Mount a small relief valve on the gas inlet pipe of a quartz tube, so that the tube never sees much more than 20 kPa over air. Datum: the pipe's axis. The pipe is stainless, 15.9 mm outside. At right angles to it is a round seat, Ø8, with its floor 5.5 mm from the axis and a Ø5 hole on to the gas.

The valve has an M10 × 1 taper thread, 6 mm long, under a 16 mm hexagon. Along the pipe there are 23 mm to a flange on one side and 18 mm to a thicker stretch on the other.

Up to 900 sccm must pass. The pipe is also pumped to high vacuum, and it is in full view. 100 a year.

It has to be tight under vacuum, so the boss is welded to the pipe and made of the same metal: 304, turned from bar.

A 7.9 mm spigot drops into the Ø8 seat and centres the boss while it is welded. It then widens by a cone to 14 mm, which leaves 2 mm of wall round the thread and stays inside the valve's hexagon. At Ø14 it also keeps 16 mm from the flange and 11 from the thicker stretch.

The boss is 18 mm long. Its M10 × 1 port is threaded 7.5 mm deep, for the valve's 6 mm, and the thread ends about 8 mm above the weld, away from the heat.

A 5 mm bore continues the pipe's own hole. At 900 sccm, or 15 cm³/s, the gas moves at under 1 m/s, so the boss adds no back pressure. The outside is polished after welding.

CAD program (CadQuery, mm):

```python
"""Relief boss. z = 0 is the spigot's end, on the seat's floor 5.5 mm from the pipe's axis; z runs out to the valve."""

import cadquery as cq

SLIP = 0.1  # a spigot is this much under its welding socket
FINE = 1
PORT = 10
PORT_DEPTH = 7.5
PORT_DRILLED = 9.1
GAUGE_STEM_BORE = 5
RELIEF_BOSS_D = 14
RELIEF_BOSS_L = 18
RELIEF_SPIGOT = 8


def turned(points):
    """Revolves the profile (diameter, z) about z."""
    profile = cq.Workplane("XZ").polyline([(d / 2, z) for d, z in points]).close()
    return profile.revolve(360, (0, 0), (0, 1))


def gas_port(z):
    """M10 x 1 ports with a flat floor."""
    top = cq.Workplane("XY", origin=(0, 0, z))
    drilled = top.circle((PORT - FINE) / 2).extrude(-PORT_DRILLED)
    return drilled.union(top.circle(PORT / 2).extrude(-PORT_DEPTH))


spigot = RELIEF_SPIGOT - SLIP
result = turned([
    (GAUGE_STEM_BORE, 0),
    (spigot - 0.6, 0),
    (spigot, 0.3),
    (spigot, 5),
    (RELIEF_BOSS_D, 8),
    (RELIEF_BOSS_D, RELIEF_BOSS_L),
    (GAUGE_STEM_BORE, RELIEF_BOSS_L),
]).cut(gas_port(RELIEF_BOSS_L))
```
